A circuit board, 472 x 166 mm, stands 6.8 mm above the earthed steel floor of a power shelf. Screw heads at 50 V hang below it to within 1.7 mm of the floor, and soldered mains pins are near, so something must keep a bent pin or a loose scrap of wire from bridging the gap. Twelve round supports of 4.2 mm diameter rise from the floor: measured from the board's centre, six columns at 77.5 mm pitch start at x -158.5, in rows 52 mm in front and 77 mm behind. Insulation must be V-0. The shop builds 10,000 shelves a year, one of these in each.

The gap under the screw heads is the tight place: 1.7 mm. A 0.5 mm polycarbonate V0 film on the floor leaves 1.2 mm of air there and stays put if it is self-adhesive. A moulded tray would need thicker walls and a large tool for the same job.

The film is 478 x 172, so it reaches past the board by 3 mm at the sides, 2 in front and 4 behind. The twelve holes are 5.2 mm, which gives 0.5 mm all round each support for laying it by hand. Corners have a 3 mm radius. A steel-rule die cuts the outline and holes in one stroke.

CAD program (FreeCAD, mm):

```python
"""Insulator. The origin is the middle of the front edge of the shelf's floor, on its upper face, and y runs to the rear; the board's centre is at x 23, y 607."""

import FreeCAD as App
import Part
from FreeCAD import Vector

STANDOFF_D = 4.2
UNIT_L = 520
PITCH = 77.5
BAYS = [-166.5 + PITCH * i for i in range(6)]
BOARD_X = (-213, 259)
BOARD_Y = (UNIT_L + 4, 690)
BOARD_SCREWS = [(x + 31, y) for y in (555, 684) for x in BAYS]
FILM_T = 0.5

film = Part.makeBox(
    BOARD_X[1] - BOARD_X[0] + 6,
    BOARD_Y[1] - BOARD_Y[0] + 6,
    FILM_T,
    Vector(BOARD_X[0] - 3, BOARD_Y[0] - 2, 0),
)
corners = [e for e in film.Edges if abs(e.tangentAt(e.FirstParameter).z) > 0.99]
film = film.makeFillet(3, corners)

holes = [
    Part.makeCylinder((STANDOFF_D + 1) / 2, FILM_T + 2, Vector(x, y, -1))
    for x, y in BOARD_SCREWS
]
film = film.cut(Part.makeCompound(holes))

result = film
Part.show(result)
```
